In a robot's shoulder, a servo motor drives a strain wave gear from below. This part joins the motor to the gear's housing and keeps the gear's grease out of the motor. Heights are from the housing's lower face, up positive.

- Housing: bore 110 mm (H6), outside 140 mm, six M4 threads at radius 64, at 0° and every 60°.
- Motor: mounting face at −12; 50 mm pilot, 3 high; four M5 screws from below at radius 35, at 45° and every 90°; 14 mm shaft; body 60 mm square.
- Gear: screw heads at radius 50 reach down to +3. A 31.4 mm coupling hub on the shaft reaches down to +1.8.
- The shaft may run out 0.05 mm in all at the gear.
- An M4 earth terminal needs a place below, beside the motor.
- Peak motor torque 3.8 N m.
- 1,200 needed a year.

Run-out decides how this is made. The motor's pilot bore and the spigot that enters the housing are turned in one chucking, from 6061-T6, so that they share an axis. They face opposite ways, so the blank is gripped by spare stock above the spigot, and a grooving tool reaches 15 mm in behind the 140 mm rim to turn the spigot. A second chucking takes off the spare stock and cuts the well, the seal's seat and the O-ring's groove. The spigot is 109.99 mm in diameter, held to js6, and 2 mm high, which stays 1 mm short of the gear's screw heads. Inside it, a 36 mm well clears the coupling hub.

Grease has two ways down. Along the shaft it meets a 14 × 24 × 6 lip seal in a bored seat. At the joint an O-ring lies in a face groove between spigot and screws. The four M5 holes for the motor and the M4 earth hole lie inside that ring, so they are blind. The spigot makes the metal there 14 mm thick, which leaves about 1.6 mm beyond the motor holes' drill points.

The motor's recess is 3.5 mm deep, so its 3 mm pilot never bottoms before the faces meet.

The part in build123d (millimetres):

```python
"""Motor flange of the shoulder joint, J1. Here z = 0 is the motor's mounting face, and the housing's lower face is z = 12."""

import math
from collections import namedtuple
from types import SimpleNamespace as Sizes
from build123d import *

PITCH = {3: 0.5, 4: 0.7, 5: 0.8, 6: 1, 8: 1.25}
TAP_DRILL = {3: 2.5, 4: 3.3, 5: 4.2, 6: 5, 8: 6.8}
CLEAR = {3: 3.4, 4: 4.5, 5: 5.5, 6: 6.6, 8: 9}
CLOSE = 0.005  # off the radius of the pilots that centre a strain wave gear; they and their seats are finished to gauges, and a tight one goes in with its seat warmed
CORD, GROOVE_W, GROOVE_DEPTH = 1.5, 1.984, 1.15  # O-rings and their face grooves
Holes = namedtuple("Holes", "kind size at face way depth")
COUNTERBORE = {4: (8, 4.5), 5: (9, 5.2), 6: (11, 6.5)}


def polar(radius, angle):
    return radius * math.cos(math.radians(angle)), radius * math.sin(math.radians(angle))


def circle_of(radius, count, start=0):
    return [polar(radius, start + 360 * k / count) for k in range(count)]


J1_GEAR = Sizes(od=110, width=14, screws=circle_of(50, 12), screw=5, pitch_d=81.28, drop=23.8, boss=52, boss_t=7, bore=26, cup_screws=circle_of(20, 8), cup_screw=8, hub=31.4, hub_h=6.2, shaft=14)
MOTOR_FRAME = Sizes(square=60, pilot=50, pilot_h=3, screws=circle_of(35, 4, 45), screw=5, ear=6.5, encoder=24, shaft_l=30, flat_from=12, end_thread=10)
HOUSING_R = 70
J1_FLANGE_T, J1_FLANGE_SPIGOT, SEAL = 12, 2, (14, 24, 6)
J1_FLANGE_SCREWS = circle_of(64, 6)
J1_FLANGE_RING = 115
COLUMN_EARTH = [polar(50, -25)]
J1_MOTOR_FLANGE = [(MOTOR_FRAME.pilot / 2, 0, 0.5), (HOUSING_R, 0, 0.5), (HOUSING_R, J1_FLANGE_T, 0.5), (J1_GEAR.od / 2 - CLOSE, J1_FLANGE_T), (J1_GEAR.od / 2 - CLOSE, J1_FLANGE_T + J1_FLANGE_SPIGOT, 0.5),
                   (18, J1_FLANGE_T + J1_FLANGE_SPIGOT), (18, J1_FLANGE_T), (SEAL[1] / 2, J1_FLANGE_T, 0.5), (SEAL[1] / 2, J1_FLANGE_T - SEAL[2]), (9, J1_FLANGE_T - SEAL[2]),
                   (9, MOTOR_FRAME.pilot_h + 0.5), (MOTOR_FRAME.pilot / 2, MOTOR_FRAME.pilot_h + 0.5)]
J1_MOTOR_FLANGE_HOLES = [Holes("tap", 5, MOTOR_FRAME.screws, 0, 1, 8.7), Holes("tap", 4, COLUMN_EARTH, 0, 1, 7.5), Holes("drill", CLEAR[4], J1_FLANGE_SCREWS, J1_FLANGE_T, -1, J1_FLANGE_T)]


def corners(section):
    """The corners of a turned section, with its chamfers worked in."""
    points = []
    for k, (r, z, *cut) in enumerate(section):
        for other in (section[k - 1], section[(k + 1) % len(section)]) if cut else ():
            step = cut[0] / math.dist((r, z), other[:2])
            points.append((r + (other[0] - r) * step, z + (other[1] - z) * step))
        if not cut:
            points.append((r, z))
    return points


def turned(section):
    with BuildPart() as part:
        with BuildSketch(Plane.XZ):
            with BuildLine():
                Polyline(*corners(section), close=True)
            make_face()
        revolve(axis=Axis.Z)
    return part.part


def drilled_depth(holes):
    """How deep a blind hole's pilot drill goes at its full diameter."""
    return holes.depth + (3 * PITCH[holes.size] if holes.kind == "tap" else 1.5)


def pilot_drill(holes):
    return TAP_DRILL[holes.size] if holes.kind in ("tap", "nut") else round(holes.size - 0.2, 1)


def hole_tools(table, plane=Plane.XY):
    """What the drills, taps and reamers of a table of holes take away."""
    tools = []
    for holes in table:
        r = (CLEAR[holes.size] if holes.kind == "sunk" else holes.size) / 2
        wall = [(r, 0), (r, holes.depth)]
        if holes.kind in ("tap", "dowel"):
            core, deep = pilot_drill(holes) / 2, drilled_depth(holes)
            wall += [(core, holes.depth), (core, deep), (0, deep + core / math.tan(math.radians(59)))]
        else:
            wall += [(0, holes.depth)]
        if holes.kind == "sunk":
            across, deep = COUNTERBORE[holes.size]
            wall[:1] = [(across / 2, 0), (across / 2, deep), (r, deep)]
        tool = turned([(radius, holes.way * z) for radius, z in [(0, 0), *wall]])
        tools += [plane.location * Pos(x, y, holes.face) * tool for x, y in holes.at]
    return tools


def ring_groove(bore, face, way):
    r = (bore + CORD) / 2
    return turned([(r - GROOVE_W / 2, face), (r + GROOVE_W / 2, face), (r + GROOVE_W / 2, face + way * GROOVE_DEPTH), (r - GROOVE_W / 2, face + way * GROOVE_DEPTH)])


def turned_and_drilled(section, table, *more):
    with BuildPart() as part:
        add(turned(section))
        add([*hole_tools(table), *more], mode=Mode.SUBTRACT)
    return part.part


result = turned_and_drilled(J1_MOTOR_FLANGE, J1_MOTOR_FLANGE_HOLES, ring_groove(J1_FLANGE_RING, J1_FLANGE_T, -1))
```
